- Sits in the joint between a welding robot's forearm and its wrist. It centres one on the other and holds the cable gland that grips the wrist's cable.
- Datum: the joint face, positive toward the wrist, in mm.
- Both castings have a bore of 68, 5 deep. Four screws and a dowel outside the ring hold and clock the joint.
- Behind its bore, the forearm is hollow, 62 across for the last 65.
- The gland has an M16 × 1.5 thread 8 long, is 22 across and stands 25 above its seat. It is tightened from the wrist's side with a socket spanner before the wrist goes on.
- The cable is 8 thick and opens into single leads at +5, so the gland must end before that.
- The forearm rolls to and fro all day, and the cable's twist must stop at the gland.
- 400 a year.

Two jobs, one axis: a turned piece of 6061-T6 does both, and a bought gland screws straight into it.

The outer rim is 67.96 mm across and 9.6 mm long. It reaches 4.8 mm into each casting, so the faces close before the ring touches bottom. A plain ring would leave the gland standing in the way of the leads, so I sink it in a cup. The gland's seat lies 22 mm back in the forearm, and its top ends at +3 mm.

The cup's bore is 42 mm, which leaves about 10 mm all round the gland for the socket. Its wall is 3 mm, and at 48 mm outside it clears the forearm's hollow by 7 mm. The floor is 8 mm thick and takes the gland's full thread.

The cable tries to turn the ring at every roll. I bond it into the forearm with retaining compound; the wrist then slides on and off freely.

CAD program (FreeCAD, mm):

```python
"""Centring ring."""

import math
import FreeCAD as App
import Part
from FreeCAD import Vector

LEAD = 0.5  # lead-in chamfer
PLAY = 0.04
TIP_SPIGOT = 68
WRIST_GLAND_D = 16
WRIST_GLAND_THREAD_L = 8
GLAND_WELL_D, GLAND_WELL_BORE, GLAND_WELL_Z = 48, 42, -22  # in the centring ring, with room for a socket spanner


def turned(profile):
    """The profile (radius, height), revolved about the Z axis."""
    points = [Vector(r, 0, z) for r, z in profile]
    face = Part.Face(Part.makePolygon(points + points[:1]))
    return face.revolve(Vector(0, 0, 0), Vector(0, 0, 1), 360)


def steps(*points):
    """A lathe profile from corners (diameter, height); a third number breaks that corner."""
    profile = []
    for k, (d, z, *size) in enumerate(points):
        if not size:
            profile.append((d / 2, z))
            continue
        for other in (points[k - 1], points[(k + 1) % len(points)]):
            f = size[0] / math.hypot((other[0] - d) / 2, other[1] - z)
            profile.append((d / 2 + f * (other[0] - d) / 2, z + f * (other[1] - z)))
    return profile


GLAND_WELL_END = GLAND_WELL_Z - WRIST_GLAND_THREAD_L
CENTRING_RING = steps((WRIST_GLAND_D, GLAND_WELL_END), (GLAND_WELL_D, GLAND_WELL_END, LEAD), (GLAND_WELL_D, -4.8), (TIP_SPIGOT - PLAY, -4.8, LEAD), (TIP_SPIGOT - PLAY, 4.8, LEAD),
                      (GLAND_WELL_BORE, 4.8, LEAD), (GLAND_WELL_BORE, GLAND_WELL_Z), (WRIST_GLAND_D, GLAND_WELL_Z))

result = turned(CENTRING_RING)
Part.show(result)
```
